Between an indexer's cast body and its motor, this part carries the motor side and encloses two spur gears in oil. Positions are (forward of the body's back, above its base).

- Body: M8 holes at (14, 70), (108, 20), (16, 218), (100, 205).
- Gears, 54 across, at (65, 55) and (78, 104); teeth 7 to 21 out from the body.
- Sliding motor plate, which closes the gear space outside: M6 at (29, 21), (127, 21), (48, 179), (108, 179); 8 mm jack pin at (78, 172). The motor weighs 6.3 kg.
- Air, 6 bar: 5 mm port in the body at (17, 187), G1/8 fitting outside.
- Valve: M4 at (110, 239), (86, 257). Earth: M5 at (62, 258).
- Sheet cover, 166 x 266, flush with the body's back and from 7 above the base: M5 rods 11.5 from front and back, at heights 23 and 257.
- Access to a sensor behind (49, 208), with a socket spanner. The sensor stands in a 20 mm well, whose line rises outward at 30 degrees and crosses the plate's mid-thickness at that point.
- Coolant outside. 300 a year.

Motor, valve and cover all hang here, so it is one 24 mm mild steel plate, milled and zinc plated. That thickness surrounds the gear teeth, which end 21 mm out, and leaves 15 mm of steel under the sunk M8 heads.

An oval opening, 73 mm wide round both axes, makes the plate its own gear case with 9.5 mm round each gear. Oil could leak at either face, so each has an oval groove 3 mm wide and 1.9 deep for a 2.4 mm cord, 2 mm outside the opening. These keep the oil in; coolant is kept out of the cover and the sensor's slot by sealant, laid at assembly round the joints with body and cover.

The air passes straight through: G1/8 thread outside, a 5 mm way, and a 14 mm recess against the body for an O-ring. No pipe is needed between plate and body.

A 40 x 22 mm slot, long side upright, lets sensor and spanner through. The outline matches the 166 x 266 mm cover. Both outer rims are chamfered 0.4 mm.

The part in CadQuery (millimetres):

```python
"""Side plate, lying with its body side down.

x is minus the distance forward of the body's back, y is the height above its base,
and z runs outward, with the body's face at z = 115.
"""

from math import cos, radians, sin
import cadquery as cq

PITCH = {3: 0.5, 4: 0.7, 5: 0.8, 6: 1, 8: 1.25, 10: 1.5}
CORE = {3: 2.5, 4: 3.3, 5: 4.2, 6: 5, 8: 6.8, 10: 8.5}
CLEAR = {3: 3.4, 4: 4.5, 5: 5.5, 6: 6.6, 8: 9}
COUNTERBORE = {4: (8, 4.5), 5: (9.5, 5.5), 8: (14.5, 9)}
THREAD_DEPTH = {3: 7, 4: 10, 5: 11, 6: 12, 8: 19, 10: 21}
G18 = (9.73, 0.907)
G18_CORE = 8.8
EDGE_BREAK = 0.4  # chamfer on the cut edges that a hand meets
CENTRE_HEIGHT = 135
BODY_RIGHT = 115
PORT_SEAL = (14, 1.5)  # seat of a 10 x 2 O-ring
PIN_D = 8
PIN_DEPTH = 9
MODULE = 1.5
CENTRES = 80
WORM_STATION = 65
GEAR_TEETH = 34
SENSOR_STATION = 49
PLATE_FACE, CASE_DEPTH, CASE_BOTTOM, CASE_TOP = 139, 166, 7, 273
GEAR_ROOM = 73
CASE_SEAL_D = 80
CASE_GLAND = (3, 1.9)
MOTOR_LEAN = 15
JACK_Z = 172
AIR_AT = (-17, 187)
AIR_D = 5
AIR_THREAD = 9
EARTH_AT = (-62, 258)
HATCH_AT, HATCH = (-SENSOR_STATION, 208.5), (40, 22)  # the sensor and its socket spanner pass through it
VALVE_AT = (-98, 248)
PLATE_SCREWS = [(-14, 70), (-108, 20), (-16, 218), (-100, 205)]
SCREW_INSET = 11.5


def polar(radius, angle, centre=(0, 0)):
    return centre[0] + radius * cos(radians(angle)), centre[1] + radius * sin(radians(angle))


WORM_AT = (-WORM_STATION, CENTRE_HEIGHT - CENTRES)
MOTOR_AT = polar(MODULE * GEAR_TEETH, 90 + MOTOR_LEAN, WORM_AT)
CASE_AT = (-CASE_DEPTH / 2, (CASE_TOP + CASE_BOTTOM) / 2)
SHIFT_SCREWS = [(MOTOR_AT[0] + side * u, z) for u, z in ((49, 21), (30, 179)) for side in (-1, 1)]
JACK_AT = (MOTOR_AT[0], JACK_Z)
VALVE_HOLES = [(-12, -9), (12, 9)]
VALVE_SCREWS = [(VALVE_AT[0] + u, VALVE_AT[1] + v) for u, v in VALVE_HOLES]
TIE_RODS = [(y, CASE_AT[1] + v) for y in (-SCREW_INSET, SCREW_INSET - CASE_DEPTH) for v in (-117, 117)]
PLATE_TAPPINGS = [(VALVE_SCREWS, 4), (TIE_RODS + [EARTH_AT], 5), (SHIFT_SCREWS, 6)]


def level_plane(level):
    return cq.Workplane("XY", origin=(0, 0, level))


def drill_depth(size):
    return THREAD_DEPTH[size] + 2.5 * PITCH[size]


def tap(body, points, size):
    body = body.pushPoints(points).hole(size, THREAD_DEPTH[size])
    return body.pushPoints(points).hole(CORE[size], drill_depth(size))


def gear_room(workplane, width):
    """The oval round both spur gears."""
    middle = polar(MODULE * GEAR_TEETH / 2, 90 + MOTOR_LEAN, WORM_AT)
    return workplane.pushPoints([middle]).slot2D(MODULE * GEAR_TEETH + width, width, 90 + MOTOR_LEAN)


def groove(workplane):
    outer = gear_room(workplane, CASE_SEAL_D + CASE_GLAND[0])
    return gear_room(outer, CASE_SEAL_D - CASE_GLAND[0])


gland_depth = CASE_GLAND[1]
thick = PLATE_FACE - BODY_RIGHT

plate = (
    level_plane(BODY_RIGHT)
    .center(*CASE_AT)
    .rect(CASE_DEPTH, CASE_TOP - CASE_BOTTOM)
    .extrude(thick)
    .edges("|Z")
    .fillet(1)
    .faces("|Z")
    .edges()
    .chamfer(EDGE_BREAK)
)

# underside: seal groove and the seat of the air port
plate = groove(plate.copyWorkplane(level_plane(BODY_RIGHT))).cutBlind(gland_depth)
plate = plate.pushPoints([AIR_AT]).circle(PORT_SEAL[0] / 2).cutBlind(PORT_SEAL[1])

# top: openings, seal groove and holes
plate = gear_room(plate.copyWorkplane(level_plane(PLATE_FACE)), GEAR_ROOM).cutBlind(-thick)
plate = plate.pushPoints([HATCH_AT]).slot2D(*HATCH, 90).cutBlind(-thick)
plate = groove(plate).cutBlind(-gland_depth)
plate = plate.pushPoints(PLATE_SCREWS).cboreHole(CLEAR[8], *COUNTERBORE[8])
for places, size in PLATE_TAPPINGS:
    plate = tap(plate, places, size)
plate = (
    plate.pushPoints([JACK_AT])
    .hole(PIN_D, PIN_DEPTH)
    .pushPoints([JACK_AT])
    .hole(PIN_D - 0.2, PIN_DEPTH + 0.5)
    .pushPoints([AIR_AT])
    .hole(G18[0], AIR_THREAD)
    .pushPoints([AIR_AT])
    .hole(G18_CORE, AIR_THREAD + 2.5)
    .pushPoints([AIR_AT])
    .hole(AIR_D, thick)
)

result = plate
```
